Six number wheels of a hand stamp turn on this part, which also guides the print head. Measured from its middle, the head's side walls have 4.0 mm reamed holes from 17 to 19 mm on each side. Links with 4.0 mm eyes follow at 19.3 to 20.5 mm, then loose guide bushes of 4.1 mm bore, which run in grooves whose floors are 26.1 mm out. The wheels also have 4.0 mm bores. A hard push puts 150 N on the wheels. The part is pushed in from one side through the whole stack, and the grooves' floors alone keep it in place; it must never jam between them. It is oiled now and then. 30,000 a year.

The bores are all 4.0 or 4.1 mm, so a plain round bar of 3.95 mm runs in every one of them. I saw it from bright C45, harden it to 50 HRC and grind it, because wheels and links rub on it at every print.

The worst bending is 150 N in the middle between the walls: 150 × 36 / 4 = 1,350 N mm, or 223 MPa. It bows by about 0.06 mm, little enough for an even print.

Sawn lengths scatter, and a shaft that is too long would bind in the grooves. At 51.4 mm it has 0.4 mm to spare at each end and still reaches almost through the bushes. It needs no rings or shoulders. One end tapers to 3.2 mm over the last 1.5 mm, so that it finds its way through the row of bores.

The part in CadQuery (millimetres):

```python
"""Main shaft, along z from its plain end at z = 0. Its middle, from which the brief measures, is at z = 25.7."""

import cadquery as cq

PLAY = 0.05  # comes off each shaft that runs in a reamed hole
SHAFT_END_PLAY = 0.4
GROOVE_X = 26.1
SHAFT_D = 4
SHAFT_POINT = 1.5
SHAFT_L = 2 * (GROOVE_X - SHAFT_END_PLAY)

d = SHAFT_D - PLAY

result = (
    cq.Workplane("XZ")
    .polyline([
        (0, 0),
        (d / 2, 0),
        (d / 2, SHAFT_L - SHAFT_POINT),
        (d / 2 - SHAFT_POINT / 4, SHAFT_L),
        (0, SHAFT_L),
    ])
    .close()
    .revolve(360, (0, 0, 0), (0, 1, 0))
)
```
